Holds a 6,000 rpm wafer spindle in line with its motor and hangs under a deck. Heights are from the deck's underside, z 0.

The deck is 20 mm thick there, with a 52.2 mm bore to be sealed and four M5 screws on a 70 mm circle from above. The housing's top must stand at z 27.

Inside, from the top:
- bearing 32 × 9 at z 13.4, with a 1.6 mm wave washer above
- lip seal 32 × 7 at z 2.4
- spacer 34.8 × 22 at z -19.6
- lip seal 35 × 7 at z -26.6
- bearing 40 × 12 at z -43, located both ways
- coupling 40 × 44 at z -96, clamp screws at z -91 and -57, 13.5 off the axis

The motor's face is at z -112: spigot 50, four M5 on 70, peak torque 3.8 N m.

Vacuum must reach the room between the seals. Nitrogen must leave at the top, with a small bleed into the cabinet. Both come by G1/8 fittings. 200 a year.

Bearings and motor must share one axis. I turn the housing from 6061 and let the bores widen downward: 22, 32, 35, 40 and 50 mm. All are then bored in one chucking from the motor's end, and the parts go in from there in order. Short cones lead the seal cases in. A circlip groove holds the lower bearing against its step.

The 82 mm body has room for the M5 threads at both ends. Its 52 mm nose fills the deck's bore and has a groove for a 48 × 2.5 O-ring. One milled flat takes both G1/8 ports and two 10 mm holes, through which a key reaches the coupling's clamp screws.

Nitrogen rises in a 4 mm hole beside the seats, and a 3 mm cross hole bleeds some into the cabinet. The rising hole is the tight spot: 1.2 mm of wall to the seal bore and 1.4 mm to the O-ring groove, so it must be drilled straight.

The part in build123d (millimetres):

```python
"""Spindle housing. Here z 0 lies 15 mm above the deck's underside: add 15 to a z for the brief's height."""

from math import radians, tan
from build123d import *

UPPER, UPPER_Z, WAVE_H = (15, 32, 9), -1.6, 1.6  # bearing 6002, clearance C3
LOWER, LOWER_Z = (17, 40, 12), -58  # bearing 6203, clearance C3
TRACK_D, SEAL_D, SEAL_W, SEAL_Z = 22, 35, 7, -5.6  # lip seals 22 x 32 x 7 above and 22 x 35 x 7 below, so that the upper one passes the lower one's seat freely
CASE_LEAD = 1.2
CASE_ANGLE = 10
SPACER_L = 22
BORE_CLIP = (42.5, 1.85)
TAIL_Z = -67
HOUSING_D, FLAT_X, NOSE_D, NOSE_Z, MOUTH_D, BELL_Z, MOTOR_Z = 82, 35, 52, 12, 22, -64, -127
NOSE_GLAND_D, NOSE_GLAND_Z, SEAL_GROOVE = 48.2, -5, 3.15  # for an O-ring 48 x 2.5 in the deck's bore
SPIGOT_D = 50
BOLT_CIRCLE = 70
PORT_Y, PORT_HOLE, PURGE_X, BLEED_D = 11, 4, 17.5, 3  # the bleed purges the cabinet
COUPLING, CLAMP_Y, CLAMP_IN, ACCESS_D = (40, 44), 13.5, 5, 10
TRACK_Z = LOWER_Z + LOWER[2]
CASE_MOUTH = 2 * CASE_LEAD * tan(radians(CASE_ANGLE))
STEP_Z = SEAL_Z - SEAL_W
PORT_Z = STEP_Z - SPACER_L / 2
COUPLING_Z = TAIL_Z - COUPLING[1]  # it is pushed up to the spindle's shoulder
CLAMPS_Z = (COUPLING_Z + CLAMP_IN, TAIL_Z - CLAMP_IN)
M5 = (5, 0.8, 15, 4.2, 18)
G18 = (9.73, 0.907, 9, 8.8, 11)
PLATE = 15
BOLTS = [p.position for p in PolarLocations(BOLT_CIRCLE / 2, 4, 45).local_locations]
UP = (Align.CENTER, Align.CENTER, Align.MIN)
CUT = Mode.SUBTRACT


def barrel(d, z0, z1, mode=Mode.ADD, at=(0, 0)):
    """Adds or cuts a cylinder between two heights."""
    with Locations((*at, min(z0, z1))):
        Cylinder(d / 2, abs(z1 - z0), align=UP, mode=mode)


def taper(d0, d1, z0, z1, mode=Mode.ADD):
    """Adds or cuts a cone from d0 at z0 up to d1 at z1."""
    with Locations((0, 0, z0)):
        Cone(d0 / 2, d1 / 2, z1 - z0, align=UP, mode=mode)


def tapped(d, pitch, deep, core, drilled):
    """Cuts a tapped hole down from each current location."""
    barrel(d, 0, -deep, CUT)
    barrel(core, 0, -drilled, CUT)


def facing(x, y, z, way):
    return Plane((x, y, z), z_dir=way).location


with BuildPart() as housing:
    barrel(HOUSING_D, MOTOR_Z, -PLATE)
    barrel(NOSE_D, -PLATE, NOSE_GLAND_Z - SEAL_GROOVE / 2)
    barrel(NOSE_GLAND_D, -PLATE, NOSE_Z)
    barrel(NOSE_D, NOSE_GLAND_Z + SEAL_GROOVE / 2, NOSE_Z)
    chamfer(housing.faces().sort_by(Axis.Z)[-1].edges(), 1)
    for d, top in ((SPIGOT_D, BELL_Z), (LOWER[1], TRACK_Z), (SEAL_D, STEP_Z), (UPPER[1], UPPER_Z + UPPER[2] + WAVE_H), (MOUTH_D, NOSE_Z)):
        barrel(d, MOTOR_Z, top, CUT)
    for d, z in ((SEAL_D, TRACK_Z), (UPPER[1], STEP_Z)):
        taper(d + CASE_MOUTH, d, z, z + CASE_LEAD, CUT)
    barrel(BORE_CLIP[0], LOWER_Z - BORE_CLIP[1], LOWER_Z, CUT)
    split(bisect_by=Plane.YZ.offset(FLAT_X), keep=Keep.BOTTOM)
    with Locations(*[facing(p.X, p.Y, z, (0, 0, way)) for p in BOLTS for z, way in ((-PLATE, 1), (MOTOR_Z, -1))]):
        tapped(*M5)
    for y, x in ((-PORT_Y, TRACK_D / 2), (PORT_Y, PURGE_X)):  # vacuum, purge
        with Locations(facing(FLAT_X, y, PORT_Z, (1, 0, 0))):
            tapped(*G18)
            Hole(PORT_HOLE / 2, FLAT_X - x)
    barrel(PORT_HOLE, PORT_Z - PORT_HOLE / 2, NOSE_Z, CUT, (PURGE_X, PORT_Y))
    with Locations(facing(PURGE_X, PORT_Y, PORT_Z, (0, 1, 0))):
        barrel(BLEED_D, 0, HOUSING_D / 2, CUT)
    with Locations(*[facing(FLAT_X, CLAMP_Y, z, (1, 0, 0)) for z in CLAMPS_Z]):  # a key reaches the coupling's screws
        Hole(ACCESS_D / 2, FLAT_X - CLAMP_Y)

result = housing.part
```
